Operators of a workshop rail cart need a place on its side for the hand control, the radio transmitter and the spare cable.

- Hand control: 70 x 220 x 55, with a 30 cable sleeve on its end.
- Transmitter: 50 x 150 x 40.
- Cable: 2.4 m, 10 thick, coiled to about 86 across.

In all they weigh about 1.1 kg. The holder goes on the outside of an upright 25 mm steel web. A rib stands 237 forward of the holder's middle, and below it a flange sticks out 45 from the web, with its top 185 above the rail. The cable comes out of the web through a gland, 28 across its corners, centred 374 above the rail and 162 forward of the holder's middle. Above, a skirt's lower edge is 468 over the rail, and its outer face stands 185 out from the web. Nothing may project past the skirt. People reach in with gloves on. Annual quantity: 60.

An open tray suits gloved hands best, and at 60 a year folded sheet needs no tooling. It is laser cut from 2 mm DC01, folded up on four sides and powder coated.

The tray is 350 long, so the coil (86) and the control with its sleeve (250) lie end to end in the 346 inside. The coil sits at the forward end, under the gland. The tray is 185 wide, flush with the skirt.

With its floor 205 above the rail, the front wall's 105 height leaves 158 below the skirt for a hand. The back wall rises to 145 and still stops 10 under the gland. It has two 9 mm holes for M8 bolts, 304 apart and 118 up. That is above the front wall, so a socket reaches the bolts straight across the tray. The long walls cover the ends of the short ones and close the corners without welding.

The model, in CadQuery:

```python
"""Pendant holder. The origin is the middle of its underside, 205 above the rail; +x points forward and +y to the web."""

import cadquery as cq

STANDING = (True, True, False)
CLEAR = {3: 3.4, 4: 4.5, 5: 5.5, 6: 6.6, 8: 9, 10: 11, 12: 13.5, 16: 17.5, 20: 22}
SKIRT_X = 1070
SKIRT_T = 10
GIRDER_T = 25
OUTER_WEB_X = 870
WEB_FACE = OUTER_WEB_X + GIRDER_T
TRAY_L = 350
TRAY_H = 105
TRAY_BACK = 145
TRAY_BOLT = 8
TRAY_BOLTS = (-152, 152)
TRAY_BOLT_Z = 118
TRAY_W = SKIRT_X + SKIRT_T - WEB_FACE
SHEET_T, SHEET_R, SEAM = 2, 2, 0.2


def channel(plane, width, left, right):
    """The section of sheet folded to a U, with the heights of its two walls."""
    bend, half = SHEET_R + SHEET_T, width / 2
    return (
        cq.Workplane(plane)
        .moveTo(-half, left)
        .lineTo(-half, bend)
        .tangentArcPoint((bend, -bend))
        .lineTo(half - bend, 0)
        .tangentArcPoint((bend, bend))
        .lineTo(half, right)
        .lineTo(half - SHEET_T, right)
        .lineTo(half - SHEET_T, bend)
        .tangentArcPoint((-SHEET_R, -SHEET_R))
        .lineTo(bend - half, SHEET_T)
        .tangentArcPoint((-SHEET_R, SHEET_R))
        .lineTo(SHEET_T - half, left)
        .close()
    )


def make_tray(length, width, height, back=None, sides=None):
    """Sheet folded up on four sides. The walls at -y and +y run the full length and cover the corners."""
    bend, back, sides = SHEET_R + SHEET_T, back or height, sides or height
    tray = channel("YZ", width, height, back).extrude(length / 2 - bend, both=True)
    tray = tray.union(channel("XZ", length, sides, sides).extrude(width / 2 - bend, both=True))
    for way, top in ((-1, height), (1, back)):
        tray = tray.union(
            cq.Workplane(origin=(0, way * (width - SHEET_T) / 2, bend + 1))
            .box(length, SHEET_T, top - bend - 1, centered=STANDING)
        )
        tray = tray.union(
            cq.Workplane(origin=(way * (length - SHEET_T) / 2, 0, bend + 1))
            .box(SHEET_T, width - 2 * (SHEET_T + SEAM), sides - bend - 1, centered=STANDING)
        )
    return tray


bolt_holes = (
    cq.Workplane("XZ", origin=(0, TRAY_W / 2, TRAY_BOLT_Z))
    .pushPoints([(x, 0) for x in TRAY_BOLTS])
    .circle(CLEAR[TRAY_BOLT] / 2)
    .extrude(2 * SHEET_T)
)
holder = make_tray(TRAY_L, TRAY_W, TRAY_H, TRAY_BACK).cut(bolt_holes)

result = holder
```
